The gear that makes two gripper jaws move equally and oppositely.

- Datum: its axis and its lower face, z up.
- Two like racks, one on each side, axes 10 mm from the gear's axis at z = 4. Module 0.8, 20°, pitch lines 7.2 mm from the gear's axis. Their narrowest teeth span z = 0.55 to 7.45. One rack is the other turned half round.
- It turns on a fixed 6 mm hardened pin, on a steel shim, through 159° each stroke, 60 cycles a minute.
- Above: a wave washer 12.6 × 10 × 0.2, pressed to 0.8 high, under a cover at z = 10.8. The washer must stay centred.
- It is lowered blind down a 17 mm pocket, after the racks are in, and has to find their gaps by itself.
- Worst load: 89 N at the teeth.
- 2,000 a year.

A pitch radius of 7.2 mm at module 0.8 means 18 teeth. That needs no profile shift, and an even number puts gaps opposite each other, as the two like racks require. Over the tips it is 16 mm, which passes the pocket.

The teeth are 8 mm wide and, above their bevelled ends, meet at least 6 mm of the racks' narrowest teeth, which are 6.9 mm wide. Bending is 89 / (6 × 0.8 × 0.3) = 62 MPa. C45 is hobbed on its bore, then hardened against wear, and the 6.04 mm bore and the lower face are ground to run on the pin and shim.

For the blind fit each tooth is pointed at its lower end, and the tips are bevelled over 1.2 mm, so the gear slips into mesh from up to 0.6 mm off.

Above the teeth a 12 mm hub rises to z = 10. A collet grips it as the gear goes in, and the wave washer rests on it. A 9.8 mm boss, 0.6 mm high, centres the washer.

The model, in build123d:

```python
"""Pinion."""

import math
from build123d import *

EDGE = 0.3  # broken edges
MODULE, TEETH, PRESSURE_ANGLE, BACKLASH = 0.8, 18, 20, 0.03
PITCH, PITCH_R = math.pi * MODULE, MODULE * TEETH / 2
PINION_W = 8
PINION_PLAY = 0.04
TIP_LEAD, RIDGE, POINTING_R = 1.2, 0.3, 6.4  # the teeth are pointed at their lower end, and find their gaps from 0.6 off
HUB_D, HUB_TOP = 12, 10  # a collet holds the pinion here as it is fitted; the wave washer on it clears the racks
BOSS_D, BOSS_H = 9.8, 0.6  # centres the wave washer
PIN_D = 6
UP = (Align.CENTER, Align.CENTER, Align.MIN)


def pointing(r):
    """Depth of the vee that points the pinion's teeth, at radius r in the middle of a gap."""
    return r * math.sin(math.pi / TEETH) - RIDGE / 2


def rims(builder, d, z=None):
    """The round edges of diameter d, at height z if one is given."""
    edges = builder.edges().filter_by(GeomType.CIRCLE).filter_by(lambda e: abs(2 * e.radius - d) < 1e-4)
    return edges if z is None else edges.filter_by(lambda e: abs(e.arc_center.Z - z) < 1e-4)


base, tip, root = PITCH_R * math.cos(math.radians(PRESSURE_ANGLE)), PITCH_R + MODULE, PITCH_R - 1.25 * MODULE

def involute(r):
    angle = math.acos(min(base / r, 1))
    return math.tan(angle) - angle

def flank(r):
    """The point at radius r on the upper flank of the tooth that lies along +x."""
    half = (PITCH / 2 - BACKLASH) / (2 * PITCH_R) + involute(PITCH_R) - involute(r)
    return r * math.cos(half), r * math.sin(half)

with BuildSketch() as tooth:
    with BuildLine():
        Line((0, 0), flank(base))
        Spline(*[flank(base + (tip - base) * (k / 6) ** 2) for k in range(7)])
        mirror(about=Plane.XZ)
        ThreePointArc(flank(tip), (tip, 0), (flank(tip)[0], -flank(tip)[1]))
    make_face()
with BuildPart() as vee:  # runs out through a gap, and bevels the ends of both its flanks
    for r in (POINTING_R, tip):
        with BuildSketch(Plane.YZ.offset(r)):
            Polygon((-pointing(r) - EDGE, -EDGE), (pointing(r) + EDGE, -EDGE), (0, pointing(r)), align=None)
    loft(ruled=True)
    with BuildSketch(Plane.YZ.offset(POINTING_R)):
        Polygon((0, -EDGE), (pointing(POINTING_R) + EDGE, -EDGE), (0, pointing(POINTING_R)), align=None)
    revolve(axis=Axis((POINTING_R, 0, 0), (0, 0, 1)), revolution_arc=180)
with BuildPart() as pinion:
    with BuildSketch():
        Circle(root)
        with PolarLocations(0, TEETH):
            add(tooth.sketch)
    extrude(amount=PINION_W, dir=(0, 0, 1))
    with BuildSketch(Plane.XZ):
        Polygon((tip - TIP_LEAD, 0), (tip + TIP_LEAD, 0), (tip + TIP_LEAD, 2 * TIP_LEAD), align=None)
    revolve(axis=Axis.Z, mode=Mode.SUBTRACT)
    with PolarLocations(0, TEETH, start_angle=180 / TEETH):
        add(vee.part, mode=Mode.SUBTRACT)
    with Locations((0, 0, PINION_W)):
        Cylinder(HUB_D / 2, HUB_TOP - PINION_W, align=UP)
    Cylinder(BOSS_D / 2, HUB_TOP + BOSS_H, align=UP)
    Hole((PIN_D + PINION_PLAY) / 2)  # ground after hardening, to run on the bought pin
    chamfer(rims(pinion, PIN_D + PINION_PLAY), EDGE)

result = pinion.part
```
